Batteries of 1.95 kg are strapped to the top plate of a drone, each between two rails. This part anchors one end of two straps.

Datum: middle of the screw row on the plate; y along the row, x away from the battery.

- M3 threads at y = ±9 and ±72 mm.
- Battery's side at x = -13.5 mm.
- Straps: 25 mm wide, at y = ±61 mm, rising beside the battery at about x = -6 mm.
- Another rail may begin just beyond x = 6 mm.
- Plate screws with 5.5 mm heads at x = 3.9, y = ±79.5 mm must stay within reach of a driver.
- Load: 4 g, allowed for in any direction, gives about 20 N at each strap end. With the strap drawn tight by hand, allow 100 N upward.
- Outdoors; low mass matters. 400 a year.

Straps are pulled tight before every flight, so the anchor must not creep or wear through. I mill it from 6061 and anodise it: a flat flange with two upright lugs, all 3 mm thick.

The flange is 12 mm wide and 160 mm long, and ends 1.5 mm short of the neighbouring rail's limit. Its outer corners are cut off by 6 mm, which clears the plate screws' heads by about 0.7 mm. Six slots between the holes take out metal.

Each lug is 35 mm long and 13 mm high, with a 29 x 3.2 mm slot for the 25 mm strap. The bar above the slot is 4.8 mm high. Taken as simply supported over 29 mm, it sees 100 x 29/8 = 363 N mm, or about 35 MPa with the slot's edges rounded, far below the alloy's yield. The lugs stand at the flange's battery side, so the straps rise close to the pack.

The edges of both lug slots are rounded by 1 mm on both faces. Square edges would chafe the straps that are pulled tight over them before every flight until a battery could come loose.

The model, in CadQuery:

```python
"""Strap rail."""

import cadquery as cq

CLEAR = {2: 2.2, 2.5: 2.7, 3: 3.2, 4: 4.2}
RAIL_L, RAIL_T, RAIL_OFFSET, RAIL_FLANGE, RAIL_SCREWS_Y, RAIL_SLOTS_Y = 160, 3, 6, 4.5, (-72, -9, 9, 72), (-57, -41, -23, 23, 41, 57)
RAIL_CORNER = 6  # cut off, so that a driver reaches the plate's screws
LUG_H = 13
LUG_L = 35
LUG_SLOT = (29, 3.2)
LUG_SLOT_Z = 6.6
LUG_SLOT_ROUND = 1  # on both faces, so that the slots don't chafe the straps
STRAP_Y = 61

lug_x = -RAIL_OFFSET - RAIL_T / 2

rail = (
    cq.Workplane("XY")
    .polyline([
        (lug_x, -RAIL_L / 2),
        (RAIL_FLANGE - RAIL_CORNER, -RAIL_L / 2),
        (RAIL_FLANGE, -RAIL_L / 2 + RAIL_CORNER),
        (RAIL_FLANGE, RAIL_L / 2 - RAIL_CORNER),
        (RAIL_FLANGE - RAIL_CORNER, RAIL_L / 2),
        (lug_x, RAIL_L / 2),
    ])
    .close()
    .extrude(RAIL_T)
    .pushPoints([(0, y) for y in RAIL_SLOTS_Y])
    .slot2D(13, 5, 90)
    .cutBlind(RAIL_T)
    .pushPoints([(0, y) for y in RAIL_SCREWS_Y])
    .circle(CLEAR[3] / 2)
    .cutBlind(RAIL_T)
)

slot = cq.Workplane("YZ", origin=(lug_x, 0, LUG_SLOT_Z)).slot2D(*LUG_SLOT).extrude(RAIL_T)
slot_edges = cq.selectors.BoxSelector(
    (lug_x - 1, -LUG_L / 2 + 1, 1),
    (lug_x + RAIL_T + 1, LUG_L / 2 - 1, LUG_H - 1),
    boundingbox=True,
)
lug = (
    cq.Workplane("YZ", origin=(lug_x, 0, LUG_H / 2))
    .rect(LUG_L, LUG_H)
    .extrude(RAIL_T)
    .edges("|X and >Z")
    .fillet(3)
    .cut(slot)
    .faces("|X")
    .edges(slot_edges)
    .fillet(LUG_SLOT_ROUND)
)

result = rail.union(lug.translate((0, STRAP_Y, 0))).union(lug.translate((0, -STRAP_Y, 0)))
```
